A drone's plastic lid is held down by rubber rings, each hooked by hand over a stud on the lid's side.

- The lid wall is 1.65 mm thick with a 3.4 mm hole, and leans so that the stud points outward and 16° upward.
- Inside, a 1 mm washer and an M3 lock nut 4 mm high hold the stud.
- The ring's cord is 2 mm thick. It hangs straight down, and its middle must cross the stud 13 mm out from the lid, to clear a ledge below.
- It pulls with 12 N, must not slip off in flight, and must go on and off with bare fingers.
- Rain and daily use.
- Make 200 a year.

Where the ring has to run settles most of this stud. A 6 mm collar reaches 10.5 mm out from the lid, then a 3 mm neck 4.5 mm long takes the 2 mm cord with its middle near 13 mm. As the stud points upward, part of the ring's pull leads away from the head: 12 × sin 16° = 3.3 N.

The head is 5 mm across, so it stands 1 mm above the neck. Its outer face is a cone, over which the ring rides when it is stretched on.

The M3 end is 8 mm long with its relief: 2.65 for wall and washer, 4 for the nut and a little over. A 2.3 mm relief lets the collar seat flat. Even if the collar gave no support, the pull would bend that relief with 150 N mm, or 125 MPa, about half the yield of 303 stainless. That steel turns well and doesn't rust.

A stud that is round all over would turn with the lock nut, and pliers would scar it. So the collar has two flats, 5 mm across and from 3 to 8 mm out from the lid, for a 5 mm spanner. It stays round at both ends, where it meets the lid and the ring.

The model, in OpenSCAD:

```openscad
// Lid stud.

$fn = 96;

STUD_COLLAR = [6, 10.5];
STUD_NECK = [3, 15];
STUD_HEAD = [5, 17];
STUD_THREAD_L = 8;
STUD_RELIEF = 1.4;
STUD_FLATS = [5, 3, 8];  // for a spanner: across, from, up to

collar = STUD_COLLAR[0];
collar_z = STUD_COLLAR[1];
neck = STUD_NECK[0];
neck_z = STUD_NECK[1];
head = STUD_HEAD[0];
head_z = STUD_HEAD[1];

across = STUD_FLATS[0];
low = STUD_FLATS[1];
high = STUD_FLATS[2];

module body() {
    rotate_extrude()
        polygon([
            [0, -STUD_THREAD_L],
            [1.1, -STUD_THREAD_L],
            [1.5, 0.4 - STUD_THREAD_L],
            [1.5, -STUD_RELIEF],
            [1.15, -STUD_RELIEF],
            [1.15, 0],
            [collar / 2, 0],
            [collar / 2, collar_z],
            [neck / 2, collar_z],
            [neck / 2, neck_z],
            [head / 2, neck_z],
            [head / 2, neck_z + 0.5],
            [head / 2 - 1.5, head_z],
            [0, head_z]
        ]);
}

difference() {
    body();
    for (side = [-1, 1])
        translate([side * (across + collar) / 2, 0, (low + high) / 2])
            cube([collar, collar, high - low], center = true);
}
```
